- Joins a cross handle to the cover of an air valve.
- Datum: the midpoint between two M6 cover screws, 65 mm apart. The bracket lies flat under their heads and must not be over 5 mm thick, or the screws lose too much thread.
- The handle stands on top with two M8 bolts, 142 mm apart on the same line. Its feet are 28 mm wide and 166 mm long overall, and should hide the bracket.
- Behind the line, the cover's dome rises through the bracket's plane: 34.3 mm radius, centred 32.5 mm from the datum.
- Loads: 250 N of lift on the handle, or 400 N forward, 37 mm above the bracket.
- The screws also seal the valve, so their clamping must not relax.
- Workshop damp. 4,000 a year.

The handle's bolts lie 38.5 mm outside the cover screws, so each end is a short cantilever. At 250 N of lift an end carries 125 N, or 4.8 N m at the screw. There the section is 24 mm less a 6.6 mm hole, and 4 mm thick: 4,810 / 46 = 104 MPa, without counting the handle's own stiffness. At 400 N forward each end is twisted by 200 × 39 = 7,800 N mm, about 110 MPa of shear in the strips beside the screw's hole. Mild steel S235 takes either load.

It is a flat laser-cut plate, 164 × 24 mm, so it stays hidden under the handle's feet. A cut-out of 35.5 mm radius clears the dome and still leaves a 9 mm web in the middle, which keeps it one piece and holds both hole pairs in line.

Paint would creep under the screw heads and let the valve's joint go slack. The plate is therefore tumbled and plated with black zinc.

The model, in OpenSCAD:

```openscad
// Grip bracket. Lies on the cover's two front ears, cut out round the dome.

$fn = 96;

BOLT_R = 46;
BOLT_ANGLES = [45, 135, 225, 315];
M6_CLEAR = 6.6;
GRIP_X = BOLT_R * cos(BOLT_ANGLES[0]);
GRIP_BOLTS = 142;
M8_CLEAR = 9;
BRACKET_L = 164;
BRACKET_W = 24;
BRACKET_T = 4;
BRACKET_CORNER = 3;
BRACKET_CUT_R = 35.5;

eps = 0.01;

function polar(radius, angle) = [radius * cos(angle), radius * sin(angle)];

BOLTS = [for (angle = BOLT_ANGLES) polar(BOLT_R, angle)];

module outline() {
    offset(r = BRACKET_CORNER)
        offset(delta = -BRACKET_CORNER)
            difference() {
                square([BRACKET_W, BRACKET_L], center = true);
                translate([-GRIP_X, 0])
                    circle(r = BRACKET_CUT_R, $fn = 192);
            }
}

// Two through holes, spaced evenly about the origin along y
module hole_pair(spacing, diameter) {
    for (side = [-1, 1])
        translate([0, side * spacing / 2, -eps])
            cylinder(d = diameter, h = BRACKET_T + 2 * eps);
}

difference() {
    linear_extrude(height = BRACKET_T)
        outline();
    hole_pair(2 * BOLTS[0][1], M6_CLEAR);
    hole_pair(GRIP_BOLTS, M8_CLEAR);
}
```
